- Presses a video cassette down in its sliding holder, so that the cassette's own reel spring can't lift it.
- Two act on each cassette, one near each side; each should give 3 to 5 N.
- Datum: a 2.1 mm hole in the holder's steel lip, at the lip's underside.
- The lip runs from 6 mm in front of the hole to 28 mm behind it. It ends 5 mm to one side, and the holder's wall is 7.2 mm to the other.
- The cassette's top passes 2.0 mm below the lip. It enters from the front and leaves the same way, and must not catch in either direction.
- Thousands of cassettes over the machine's life.
- 200,000 a year.

Only 2 mm of height is free, which rules out a coil. A leaf under the lip fits: phosphor bronze 0.4 mm thick and 8 mm wide, stamped, with a 2.1 mm hole for a rivet.

From a bend 5 mm behind the hole, the arm slopes down to touch the cassette at 24 mm. An entering cassette meets the slope and lifts it. The last 2 mm turn up again, so a leaving cassette finds no edge.

This upturned end has to be short. At 4 mm and the same slope it stops only 0.03 mm under the lip, and the arm's curve under load turns it up further, so it jams between lip and cassette and the force climbs past 5 N. At 2 mm it has about 0.8 mm under the lip, and the curve takes only 0.1 mm of that.

The arm is 19 mm long. Its stiffness is 3 × 110,000 × 0.0427 / 19³, about 2 N/mm, so 4 N needs 2 mm of deflection. The drawn shape is the loaded one. The press bends the arm about 8° further, which puts its lowest point 2.7 mm lower; the excess covers give at the rivet.

At 4 N the bending stress is 4 × 19 / 0.213, about 360 MPa, which hard-rolled spring bronze can stand.

CAD program (OpenSCAD, mm):

```openscad
// Cassette spring. Two of them, with 4 N each, keep the shell down against the cassette's own reel spring.
// The origin is the hole's centre at the leaf's underside, 0.4 mm below the lip's underside; Y runs to the back, Z up.

$fn = 96;

cassette_h = 25;
cassette_z = 47;
lip_z = 74;
grip_t = 0.4;

low = cassette_z + cassette_h - lip_z + grip_t;  // the cassette's top
path = [[-4, 0], [5, 0], [24, low], [26, low / 2]];  // a longer end would jam under the lip
width = 8;
hole = 2.1;
t = grip_t;
r = 3 * t;  // inner bend radius

function polar(centre, r, angle) = centre + r * [cos(angle), sin(angle)];

function bearing(a, b) = atan2(b[1] - a[1], b[0] - a[0]);

// The arc that rounds the corner at b, on the way from a to c
function bend(a, b, c, r) =
    let (
        before = bearing(a, b),
        turn = (bearing(b, c) - before + 540) % 360 - 180,
        reach = r * tan(abs(turn) / 2),
        side = 90 * sign(turn),
        centre = polar(polar(b, -reach, before), r, before + side),
        steps = ceil($fn * abs(turn) / 360)
    )
    [for (i = [0:steps]) polar(centre, r, before - side + turn * i / steps)];

// The sheet lies left of the path
ways = [for (i = [0:2]) bearing(path[i], path[i + 1])];
left = [
    for (i = [0:3])
        let (before = ways[max(i - 1, 0)], after = ways[min(i, 2)])
        polar(path[i], t / cos((after - before) / 2), (before + after) / 2 + 90)
];

// The first bend goes down, the second up
module section() {
    polygon(concat(
        [path[0]],
        bend(path[0], path[1], path[2], r),
        bend(path[1], path[2], path[3], r + t),
        [path[3], left[3]],
        bend(left[3], left[2], left[1], r),
        bend(left[2], left[1], left[0], r + t),
        [left[0]]
    ));
}

module leaf() {
    difference() {
        translate([-width / 2, 0, 0])
            rotate([90, 0, 90])
                linear_extrude(width)
                    section();

        translate([0, 0, -1])
            cylinder(h = 2, d = hole);
    }
}

leaf();
```
